The front end of a prosthetic foot's leaf spring rocks about 2 degrees on this pin.

The frame has two walls, 56 mm over their outsides and 42.2 mm apart, bored 8.00 mm in the near wall and 7.93 mm in the far one, with a 0.5 mm chamfer at each bore's outer end. Between them, two bushes of 8 mm bore and 7.5 mm length have their outer ends 21 mm from the middle. The spring pushes down with 3.4 kN at push-off and up with about 2 kN at heel strike, at every step.

The pin must not work loose or fret the walls. A clinic must be able to drive it out to change the spring. Up to 5 mm is free outside each wall. At the far end use our stock cap, which has a 12 mm head and an M5 threaded shank 8 mm long. Damp; 300 a year.

A load that reverses at every step would hammer a loose pin, so this one is pressed into both walls. The shank is 7.96 mm, a running fit in the bushes and 0.03 mm tight in the far wall. Under the head, 6.4 mm of it is 8.03 mm, just as tight in the near wall. The stepped diameters let the pin slide through the near wall and the bushes before either seat bites.

A 12 x 1.5 mm head stops it on the near side. The far end stands 0.05 mm beyond the wall, so the M5 cap tightens on the pin and doesn't pinch the frame. With the cap off, the pin is driven out from the far side.

Each wall takes 1.7 kN, 7.3 mm from the bush's centre: 12.4 N m, or about 270 MPa at the drilled end. At heel strike it is about 160 MPa the other way, so the stress swings 215 MPa to each side of its mean. Tempered 420 stainless yields at 600 MPa and, where smooth, endures a swing of about 350 MPa to each side. It is turned from bar bought in that state, and ground.

The model, in OpenSCAD:

```openscad
// Nose pin. Pressed into both walls of the frame, and kept by its head and a cap; it is driven out from the far side to change the leaf spring.
//
// z = 0 is the head's outer face, 29.5 mm from the middle between the walls; the pin runs down from it to the far side.

$fn = 96;
eps = 0.01;

EDGE = 0.5;
RUNNING_PLAY = 0.04;
END_PLAY = 0.1;
FORK_PLAY = 0.2;
PRESS = 0.03;
PITCH = 0.8;
BUSH_WALL = 1;
PIN_D = 8;
PIN_HEAD_D = 12;
PIN_HEAD_T = 1.5;
PIN_THREAD = 5;
PIN_THREAD_DEPTH = [10, 13];
PIN_EDGE = 0.3;
SHIN_W = 40;
KEEL_W = 56;
KEEL_GAP = SHIN_W + 2 * BUSH_WALL + FORK_PLAY;

function point_of(diameter) = diameter / 2 / tan(59);

// A blind tapped hole from z = 0 downward.
module tapped(size, pitch, length, drilled) {
    core = size - pitch;
    rotate_extrude()
        polygon([
            [0, eps], [size / 2, eps], [size / 2, -length],
            [core / 2, -length], [core / 2, -drilled],
            [0, -drilled - point_of(core)]
        ]);
}

WALL_T = (KEEL_W - KEEL_GAP) / 2;
NOSE_PIN_L = KEEL_W + PIN_HEAD_T + END_PLAY / 2;  // the head seats on the near wall, and the cap clears the far one by END_PLAY / 2

// pressed: the length of a press seat under the head.
module headed_pin(diameter, length, head_d, head_t, pressed) {
    r = (diameter - RUNNING_PLAY) / 2;
    tight = (diameter + PRESS) / 2;
    fillet = [for (a = [90:7.5:180])
        [tight + EDGE + EDGE * cos(a), -head_t - EDGE + EDGE * sin(a)]];
    rotate_extrude()
        polygon(concat(
            [[0, 0], [head_d / 2 - PIN_EDGE, 0], [head_d / 2, -PIN_EDGE], [head_d / 2, -head_t]],
            fillet,
            [[tight, -head_t - pressed], [r, -head_t - pressed - EDGE],
             [r, EDGE - length], [r - EDGE, -length], [0, -length]]
        ));
}

difference() {
    headed_pin(PIN_D, NOSE_PIN_L, PIN_HEAD_D, PIN_HEAD_T, WALL_T - EDGE);
    translate([0, 0, -NOSE_PIN_L])
        rotate([180, 0, 0])
            tapped(PIN_THREAD, PITCH, PIN_THREAD_DEPTH[0], PIN_THREAD_DEPTH[1]);
}
```
